- The outer wall of a small outer-rotor motor. It holds the magnets, closes their magnetic circuit and joins them to the output cap.
- Datum: the output face; depths run down from it.
- Cap: a rim 47.5 mm across and 1 mm thick, to lie flush in the top, then a skirt of 46.56 mm down to 6.5 mm, bonded in.
- Magnets: 28 with alternating poles, each 3.5 mm wide and giving about 1 T. Their outer faces lie at radius 23.28, from 4.5 to 19.5 mm deep, and are bonded.
- A fixed flange, 49 mm across, lies 21 mm deep.
- The whole motor may be 55 mm across.
- Torque 0.5 N m, up to 600 rpm, -20 to 85 °C, in plain sight and touched by hands.
- 1,500 a year.

The ring must carry flux from each magnet to its neighbours, so it has to be steel. Half a magnet's width, 1.75 mm at 1 T, passes through the wall. At 1.2 mm that makes about 1.5 T, and a much thinner wall would saturate. The outside comes to 49 mm, in line with the flange.

The bore is 46.6 mm, which leaves a glue line of 0.02 mm round magnets and skirt. At the top it opens to 47.6 mm for 1 mm, and the step there stops the cap's rim level with the edge.

It is 20.5 mm tall. That covers the magnets with 1 mm to spare and runs 0.5 mm above the fixed flange.

C45 tube is turned to size, with small chamfers on the edges. Nickel plating keeps the bare steel from rusting under fingers.

CAD program (CadQuery, mm):

```python
"""Rotor ring, standing on its open end: z = 0 lies 20.5 mm below the output face, and z runs up towards it."""

import cadquery as cq

BODY_D = 49
ROTOR_H = 20.5
EDGE = 0.3  # chamfer of outside edges and lead-ins
BREAK = 0.15  # edge break at seams
CAP_D = 47.6
RIM_T = 1
STATOR_D = 43
AIR_GAP = 0.3
MAGNET_T = 1.5
RING_BORE = STATOR_D + 2 * (AIR_GAP + MAGNET_T)

step = ROTOR_H - RIM_T
ring = (
    cq.Workplane("XZ")
    .polyline([
        (RING_BORE / 2 + EDGE, 0),
        (BODY_D / 2 - EDGE, 0),
        (BODY_D / 2, EDGE),
        (BODY_D / 2, ROTOR_H - EDGE),
        (BODY_D / 2 - EDGE, ROTOR_H),
        (CAP_D / 2 + BREAK, ROTOR_H),
        (CAP_D / 2, ROTOR_H - BREAK),
        (CAP_D / 2, step),
        (RING_BORE / 2 + BREAK, step),
        (RING_BORE / 2, step - BREAK),
        (RING_BORE / 2, EDGE),
    ])
    .close()
    .revolve(360, (0, 0), (0, 1))
)

result = ring
```
